This is the rotating top of a drone motor: it joins magnet ring, shaft and propeller. Height zero is the magnet ring's upper rim.

- Magnet ring: bore 39 mm, outside 41 mm, bonded on from below.
- Shaft: ground to 3.99 mm. Its 6 mm head stops at height 10.
- Upper bearing: the inner ring, 5.6 mm across, ends at height 0, with a 0.5 mm spring washer on top. Nothing may touch the outer ring.
- Windings: they reach height 0, within 35 mm diameter, and need cooling air.
- Propeller: seats at height 6 on a 25 mm hub with an 8 mm reamed bore. Two M3 screws, 15 mm apart, reach 4.5 mm below that seat. Motors of the other hand use 17 mm.

Peak: 0.35 N m, 18 N upward, 7,000 rpm. Two per aircraft, so 600 a year.

Propeller, shaft and magnets must run true to one axis, so the bell is turned from aluminium 6061-T6. Vents and screw holes follow on the mill.

A lip 38.96 mm across and 2 mm deep centres the magnet ring, whose rim seats on the shoulder at height 0. The ceiling lies at height 1, which clears the windings by 1 mm. Only a boss of 5.6 mm comes down to 0.5, so the spring washer presses on the bearing's inner ring alone.

The bore is 3.97 mm, a 0.02 mm press on the shaft over about 9 mm of length. A spigot of 7.98 mm, 4 mm high, centres the propeller. The screws drive it: 0.35 N m over 15 mm is 23 N on each. Their threads run through 5 mm of metal, so the tips stay inside.

Six curved vents, 4 mm wide, let air past the windings and leave webs of about 4.5 mm.

The model, in build123d:

```python
"""Bell."""

from build123d import *

MOTOR_D = 41
RING_BORE = 39
BEARING_BORE = 4
BEARING_RACE = 5.6
SHAFT_D = BEARING_BORE - 0.01  # g6: it slides through both inner rings by hand, so that the wave washer can preload them
WAVE_T = 0.5
BELL_H, BELL_RIM_H, BELL_CROWN_D, BELL_LIP, BELL_LIP_BORE, BELL_CEILING = 6, 2.5, 33, 2, 36.6, 1
BELL_SPIGOT_D, BELL_SPIGOT_H, BELL_BORE, BELL_LIP_D = 7.98, 4, SHAFT_D - 0.02, RING_BORE - 0.04
BELL_VENTS, BELL_VENT_R, BELL_VENT_W, BELL_VENT_ARC = 6, 15.2, 4, 28
PROP_HUB_D = 25
PROP_SCREW_PITCH = {1: 15, -1: 17}  # by sense of rotation, so that a propeller can't be screwed to the wrong motor


def turned(*profile):
    """A solid about z through points (diameter, z)."""
    with BuildPart() as part:
        with BuildSketch(Plane.XZ):
            Polygon(*[(d / 2, z) for d, z in profile], align=None)
        revolve(axis=Axis.Z)
    return part.part


def kidneys(count, radius, width, arc):
    with BuildSketch() as sketch:
        for k in range(count):
            SlotArc(Edge.make_circle(radius, start_angle=360 * k / count - arc / 2, end_angle=360 * k / count + arc / 2), width)
    return sketch.sketch


sense = 1

lip, top = BELL_LIP_D, BELL_H + BELL_SPIGOT_H
with BuildPart() as part:
    add(turned((BELL_BORE, WAVE_T), (BEARING_RACE, WAVE_T), (BEARING_RACE, BELL_CEILING), (BELL_LIP_BORE, BELL_CEILING), (BELL_LIP_BORE, -BELL_LIP), (lip - 0.6, -BELL_LIP), (lip, 0.3 - BELL_LIP),
               (lip, 0), (MOTOR_D, 0), (MOTOR_D, BELL_RIM_H), (BELL_CROWN_D, BELL_H - 0.5), (PROP_HUB_D, BELL_H), (BELL_SPIGOT_D, BELL_H), (BELL_SPIGOT_D, top - 0.5),
               (BELL_SPIGOT_D - 1, top), (BELL_BORE + 0.6, top), (BELL_BORE, top - 0.3)))
    extrude(kidneys(BELL_VENTS, BELL_VENT_R, BELL_VENT_W, BELL_VENT_ARC), amount=BELL_H, mode=Mode.SUBTRACT)
    with GridLocations(PROP_SCREW_PITCH[sense], 0, 2, 1):
        Hole(3 / 2)

result = part.part
```
